- Joins the left arm of a serving robot to its shoulder beam; 60 a year.
- Beam: square steel tube, 38.1 mm with a 3 mm wall, running sideways. Its weld seam stands up inside the lower wall. It can be reached from above.
- Datum: the beam's end, outward positive, on a level axis 12 mm below the inside of the beam's top wall.
- Arm: stainless tube, 25.4 mm, crossing the axis at +71 mm. It runs forwards and 18° down, and must neither slide nor turn.
- A shell with a 38 mm hole surrounds the axis at about +20 mm. Further out, room is 74 mm across and ends at +93 mm.
- The arm's angle must be set by the parts themselves, so that the tray hangs level.
- Worst load, from a hand on the tray: 90 N m about the axis, with 180 N downwards at the arm.

Ninety newton metres try to twist this pin in the beam, and a round shank would slip. So I mill a flat on it, 12 mm above the axis, and two M6 screws draw it up against the beam's top wall. The flat sets the arm's angle as well. It is 18 mm wide, so the moment asks for 90 / 0.009 = 10 kN. The two screws clamp with about 18 kN.

The shank is 30 mm across and reaches 55 mm into the beam. Drawn upwards, it hangs 5 mm above the lower wall, which leaves room for the weld seam.

Outside, the head is 44 mm across and 40 mm long. It is bored 25.6 mm at 18° for the tube, which leaves 9 mm of wall above and below, and 7 mm at the sides. An M5 screw through head and tube locks the arm.

I turn it from 6061-T6 and bore the arm's hole on an angle plate. The M6 threads are 16 mm deep, since aluminium needs the length.

The model, in CadQuery:

```python
"""Shoulder pin left.

The origin lies on the pin's axis in the middle of the beam's length, 175 mm inward of the brief's datum. Outward is -y, forwards -x, up +z.
"""

import cadquery as cq

CLEAR = {3: 3.4, 4: 4.5, 5: 5.5, 6: 6.6, 8: 9}  # clearance holes
PITCH = {3: 0.5, 4: 0.7, 5: 0.8, 6: 1, 8: 1.25, 10: 1.5, 20: 1.5}
TAP_ROOM = 4  # a tap drill goes this much deeper than the thread
ARM_Y = 246
ARM_DROP = 18
ARM_D = 25.4
PIN_D = 44
PIN_HEAD = 40
PIN_SHANK = 30
PIN_IN = 120
PIN_FLAT = 19
PIN_LAND, PIN_LAND_END = 12, 184  # the flat on the shank, above its axis
PIN_SCREWS, PIN_TAP = (135, 165), 16


def tapped(d, depth):
    """A blind tapped hole down from z = 0, with the tap drill's room beyond."""
    core = d - PITCH[d]
    points = [(0, 0), (d, 0), (d, -depth), (core, -depth), (core, -depth - TAP_ROOM), (0, -depth - TAP_ROOM - 0.3 * core)]
    return cq.Workplane("XZ").polyline([(x / 2, z) for x, z in points]).close().revolve(360, (0, 0), (0, 1))


PIN_PROFILE = [(PIN_SHANK - 2, PIN_IN), (PIN_SHANK, PIN_IN + 1), (PIN_SHANK, ARM_Y - PIN_HEAD / 2), (PIN_D - 1, ARM_Y - PIN_HEAD / 2), (PIN_D, ARM_Y - PIN_HEAD / 2 + 0.5), (PIN_D, ARM_Y + PIN_HEAD / 2 - 1), (PIN_D - 2, ARM_Y + PIN_HEAD / 2)]
PIN_BORE = ARM_D + 0.2
side = -1

pin = (
    cq.Workplane("XY")
    .polyline([(d / 2, side * y) for d, y in [(0, PIN_IN), *PIN_PROFILE, (0, PIN_PROFILE[-1][1])]])
    .close()
    .revolve(360, (0, 0), (0, 1))
)

# the arm's bore and its clamp screw, tilted with the arm
head = (
    cq.Workplane("YZ")
    .circle(PIN_BORE / 2)
    .extrude(PIN_D, both=True)
    .union(cq.Workplane("XY").circle(CLEAR[5] / 2).extrude(PIN_D))
    .union(cq.Workplane("XY").circle(2.5).extrude(-PIN_D))  # M5
    .union(cq.Workplane("XY").workplane(offset=PIN_FLAT).circle(5).extrude(PIN_D))
    .rotate((0, 0, 0), (0, 1, 0), -ARM_DROP)
    .translate((0, side * ARM_Y, 0))
)
pin = pin.cut(head)

# this flat beds on the beam's top wall: it sets the tray level and carries its moment
land = cq.Workplane("XY").workplane(offset=PIN_LAND).rect(PIN_D, 2 * PIN_LAND_END).extrude(PIN_D)
pin = pin.cut(land)
for y in PIN_SCREWS:
    pin = pin.cut(tapped(6, PIN_TAP).translate((0, side * y, PIN_LAND)))

result = pin
```
